This is the frame of a small motor-driven slide, used indoors; 1,500 are needed a year. Heights are from its underside and widths from its mid-plane. It carries a guide rail 12 mm wide and 166 mm long, with its foot at 6 mm and M3 holes every 25 mm. What slides on it is 27 mm wide, and 41 mm wide from 30.5 mm up. Plates close both ends, 167 mm apart, each with M4 screws at ±17.5 mm, height 16 mm. One plate also has two 3 mm pins standing out 6 mm at ±11 mm, height 3.5 mm, which set the drive in line with the rail. In a jam the drive pulls that plate at height 25 mm, or end stops push the other at 34 mm, with 400 N. Both sides must take 4 mm magnetic switches at height 25 mm and M3 square nuts, 5.5 x 1.8 mm, anywhere along the length.

Slots along the full length and about 250 m a year point to an extruded profile, in 6063 because it extrudes cleanly and anodises well. The section is an open channel, 28 mm wide at the block and 30 mm higher up, with 7 mm lower walls in a 42 mm width. The sides hold the M4 threads, 11 mm deep, and both slots. The nut slot is 6.2 mm wide behind a 3.4 mm mouth, so a square nut can't turn. The switch slot is 4.3 mm round with a 3.1 mm mouth.

An extruded floor isn't straight enough for a rail, so I mill a seat 12.1 mm wide and 1 mm deep after sawing. The pin holes are drilled from a jig in that seat, at 3.03 mm, which ties the drive to the rail. Four of the rail's seven holes get threads. In a jam the end stops load each M4 screw with 400 x 34 / 16 / 2 = 425 N.

The model, in build123d:

```python
"""Base."""

from build123d import *

CORE = {2: 1.6, 2.5: 2.05, 3: 2.5, 4: 3.3}
SIDES = (-1, 1)
LENGTH, WIDTH, BASE_H, BASE_CHAMFER = 167, 42, 30, 2
AXIS_Z = 25
CHANNEL_W, MOUTH_W, STEP_Z = 28, 30, 21
FLOOR_Z, SEAT_Z, SEAT_W = 7, 6, 12.1
SENSOR_Y, SENSOR_SLOT_D, SENSOR_MOUTH = 18.4, 4.3, 3.1  # C-slot for 4 mm magnetic switches
TEE_Z, TEE_MOUTH, TEE_W, TEE_LIP, TEE_DEPTH = 4.6, 3.4, 6.2, 1.2, 4  # T-slot for M3 square nuts, DIN 562
PROFILE_R, TEE_R = 0.4, 0.2  # the smaller radius leaves the nut a flat seat
VEE_Z, VEE = 20.7, 1.3
RIB_ZS, RIB_R = (9.5, 10.5, 11.5, 14.5, 15.5, 16.5, 17.5), 0.3
PORT_Y, PORT_Z = 17.5, 16
PORT_DEPTH = 11
PORT_DRILLED = 13
PORTS = [(s * PORT_Y, PORT_Z) for s in SIDES]
PIN_SLIP = 3.03
PIN_DEPTH = 8
DOWELS = [(s * 11, FLOOR_Z / 2) for s in SIDES]
RAIL_PITCH = 25
RAIL_END = 8
RAIL_HOLES = [RAIL_END + RAIL_PITCH * i for i in range(7)]
RAIL_SCREWS = RAIL_HOLES[::2]
BELOW = (Align.CENTER, Align.CENTER, Align.MIN)


def across(x):
    """The plane square to the axis at x; its coordinates are y and z."""
    return Plane.YZ.offset(x)


def holes(plane, points, diameter, depth):
    """Cylinders from a plane, against its normal if depth is negative."""
    with BuildPart() as p:
        with BuildSketch(plane), Locations(*points):
            Circle(diameter / 2)
        extrude(amount=depth)
    return p.part


def base_section():
    side = WIDTH / 2
    with BuildSketch() as s:
        Polygon((0, 0), (side, 0), (side, BASE_H - BASE_CHAMFER), (side - BASE_CHAMFER, BASE_H), (MOUTH_W / 2, BASE_H),
                (MOUTH_W / 2, STEP_Z + 1), (CHANNEL_W / 2, STEP_Z), (CHANNEL_W / 2, FLOOR_Z), (0, FLOOR_Z), align=None)
        for z, depth, height in ((TEE_Z, TEE_DEPTH, TEE_MOUTH), (AXIS_Z, side - SENSOR_Y, SENSOR_MOUTH)):
            with Locations((side, z)):
                Rectangle(2 * depth, height, mode=Mode.SUBTRACT)
        with Locations((side - (TEE_LIP + TEE_DEPTH) / 2, TEE_Z)):
            Rectangle(TEE_DEPTH - TEE_LIP, TEE_W, mode=Mode.SUBTRACT)
        with Locations((side, VEE_Z)):
            Rectangle(VEE, VEE, rotation=45, mode=Mode.SUBTRACT)
        with Locations((SENSOR_Y, AXIS_Z)):
            Circle(SENSOR_SLOT_D / 2, mode=Mode.SUBTRACT)
        corners = [v for v in s.vertices() if v.X > 0]
        tee = [v for v in corners if CHANNEL_W / 2 < v.X < side and v.Y < TEE_Z + TEE_W]
        fillet([v for v in corners if v not in tee], PROFILE_R)
        fillet([v for v in s.vertices() if any(v.distance_to(corner) < 0.01 for corner in tee)], TEE_R)
        with Locations(*[(side, z) for z in RIB_ZS]):
            Circle(RIB_R, mode=Mode.SUBTRACT)
        mirror(about=Plane.YZ)
    return s.sketch


with BuildPart() as p:
    with BuildSketch(across(0)):
        add(base_section())
    extrude(amount=LENGTH)
    with Locations((LENGTH / 2, 0, SEAT_Z)):
        Box(LENGTH, SEAT_W, FLOOR_Z, align=BELOW, mode=Mode.SUBTRACT)
    add([holes(Plane.XY, [(x, 0) for x in RAIL_SCREWS], 3, SEAT_Z),
         holes(across(LENGTH), DOWELS, PIN_SLIP, -PIN_DEPTH)], mode=Mode.SUBTRACT)
    for x, way in ((0, 1), (LENGTH, -1)):
        add([holes(across(x), PORTS, 4, way * PORT_DEPTH), holes(across(x), PORTS, CORE[4], way * PORT_DRILLED)], mode=Mode.SUBTRACT)

result = p.part
```
